When the drive of our tester is pushed home, its rear socket meets a plug in the housing. Design what holds that plug. It must float 0.5 mm each way, sideways and up and down, so that it finds the socket, but it must not spin. It takes the push and pull of plugging by hand.

In mm, x runs back from the docked drive's rear face, y from the middle, z up from two bosses. These take 2.2 mm tapping screws at x = 11.5, y = ±6.6.

The plug's axis is at z = 8.9. Its flange, 11 square, has its rear face at x = 3.5. Behind that comes an oblong shoulder, 10 wide, 8.2 high and 1.1 long, against which an 11 mm nut tightens.

Behind x = 3.5 a latch moves below z = 0, and its nut begins at x = 18. We make 1,500 testers a year; each has one plug.

The plug needs an upright wall with an opening, and the bosses offer a level seat, so the part is an angle with one bend. Galvanised steel, laser-cut and folded, needs no tool of its own and no later coating.

The sheet is 1 mm thick. The plug's shoulder is 1.1 mm long, so the nut tightens on the shoulder and the plug stays free by 0.1 mm. The opening is 11 x 9.2 mm, which gives the shoulder 0.5 mm on every side. Because it is oblong, the plug can't spin. The flange bears above and below it, by 0.4 mm even at the end of the float.

The opening starts 2.3 mm above the end of the bend, so that folding doesn't distort it. The wall is 20 mm wide and leaves 4.5 mm beside the opening.

The foot is 12 mm long and ends 2.5 mm before the latch's nut.

The model, in FreeCAD:

```python
"""Dock bracket. Its origin lies in the front face, level with the foot's underside: at x = 3.5, z = 0 of the brief.

DOCK_X, DOCK_Z, DOCK_FOOT_Z, DOCK_TOP and DOCK_SCREWS are places in the whole tester: x from its nose, z from the surface it stands on.
"""

import math

import FreeCAD as App
import Part
from FreeCAD import Vector

TAPPING_HOLE = 2.5
DOCK_Z = 17.5
PLUG_SHOULDER = (10, 8.2)
PLUG_FLOAT = 0.5
DOCK_X, DOCK_T, DOCK_W, DOCK_FOOT_Z, DOCK_FOOT_L = 129, 1, 20, 8.6, 12  # bracket of the dock plug
DOCK_TOP = 25
DOCK_HOLE = [size + 2 * PLUG_FLOAT for size in PLUG_SHOULDER]
DOCK_SCREWS = [(137, -6.6), (137, 6.6)]  # in its foot
BLANK_R = 0.5


def bore(d, start, way, depth):
    return Part.makeCylinder(d / 2, depth, start, way)


def point(x, z):
    return Vector(x, -DOCK_W / 2, z)


def line(start, end):
    return Part.LineSegment(point(*start), point(*end)).toShape()


def bend(start, end, radius):
    # both bends share the centre (2 * DOCK_T, 2 * DOCK_T)
    middle = 2 * DOCK_T - radius * math.sqrt(0.5)
    return Part.Arc(point(*start), point(middle, middle), point(*end)).toShape()


top = DOCK_TOP - DOCK_FOOT_Z
outline = Part.Wire([
    line((2 * DOCK_T, 0), (DOCK_FOOT_L, 0)),
    line((DOCK_FOOT_L, 0), (DOCK_FOOT_L, DOCK_T)),
    line((DOCK_FOOT_L, DOCK_T), (2 * DOCK_T, DOCK_T)),
    bend((2 * DOCK_T, DOCK_T), (DOCK_T, 2 * DOCK_T), DOCK_T),
    line((DOCK_T, 2 * DOCK_T), (DOCK_T, top)),
    line((DOCK_T, top), (0, top)),
    line((0, top), (0, 2 * DOCK_T)),
    bend((0, 2 * DOCK_T), (2 * DOCK_T, 0), 2 * DOCK_T),
])
bracket = Part.Face(outline).extrude(Vector(0, DOCK_W, 0))

width, height = DOCK_HOLE
window = Part.makeBox(DOCK_T, width, height, Vector(0, -width / 2, DOCK_Z - DOCK_FOOT_Z - height / 2))
window = window.makeFillet(BLANK_R, [e for e in window.Edges if e.BoundBox.XLength > DOCK_T / 2])

screws = [bore(TAPPING_HOLE, Vector(x - DOCK_X, y, 0), Vector(0, 0, 1), DOCK_T) for x, y in DOCK_SCREWS]

result = bracket.cut([window] + screws)
Part.show(result)
```
